When a positioning stage overruns, its carriage hits a polyurethane tube, 12 mm across with a 5 mm bore and 11.5 long; this part holds that tube out from the end cap. The cap has a reamed 5 mm hole, 5.5 deep with a 0.4 mm chamfer, and the tube's free end must stand 28.25 mm from the cap's face. After 4.5 mm of squeeze, metal has to stop the carriage. The tube, squeezed that far, brings 2.75 kN along the axis. There are 3,200 to make a year.

Every surface is round and on one axis, so the post is turned from 6061-T6 bar.

The tube takes 11.5 of the 28.25 mm, which leaves a body 16.75 mm long. I make it 12 mm across, the same as the tube, so the whole end of the rubber is supported. Its shoulder bears on the cap outside the hole's chamfer with more than 80 mm², or less than 35 MPa at 2.75 kN. The spigot is 5.03 mm for a press fit and 5 mm long, so the shoulder seats before the spigot reaches the bottom of the hole.

The pin in front is 5.3 mm across and grips the tube's 5 mm bore without glue. It is 7 mm long and ends 4.5 mm inside the tube, where it becomes the hard stop. If it took the full 2.75 kN, its chamfered tip, 4.5 mm across, would see 173 MPa, which the alloy bears. Both ends have a 0.4 mm lead-in.

The part in OpenSCAD (millimetres):

```openscad
// Stop post. Pressed into an end cap; its pin carries the bumper and is the hard stop inside it.

$fn = 96;

TRAVEL = 100;
OVERTRAVEL = 3;  // at each end, up to the bumpers
LEAD_IN = 0.4;  // chamfer on the free ends of the spigot and the pin
BASE_L = 291;
CARRIAGE_L = 128.5;
POST_D = 12;
SPIGOT_D = 5;
SPIGOT_L = 5;
SPIGOT_FIT = 0.03;
BUMPER_BORE = 5;
BUMPER_L = 11.5;
BUMPER_PROUD = 4.5;
BUMPER_FIT = 0.3;
STROKE = TRAVEL / 2 + OVERTRAVEL;
POST_L = (BASE_L - CARRIAGE_L) / 2 - STROKE - BUMPER_L;
PIN_D = BUMPER_BORE + BUMPER_FIT;
PIN_L = BUMPER_L - BUMPER_PROUD;

module post() {
    spigot_r = (SPIGOT_D + SPIGOT_FIT) / 2;
    pin_r = PIN_D / 2;
    top = POST_L + PIN_L;

    rotate_extrude()
        polygon([
            [0, -SPIGOT_L],
            [spigot_r - LEAD_IN, -SPIGOT_L],
            [spigot_r, -SPIGOT_L + LEAD_IN],
            [spigot_r, 0],
            [POST_D / 2, 0],
            [POST_D / 2, POST_L],
            [pin_r, POST_L],
            [pin_r, top - LEAD_IN],
            [pin_r - LEAD_IN, top],
            [0, top]
        ]);
}

post();
```
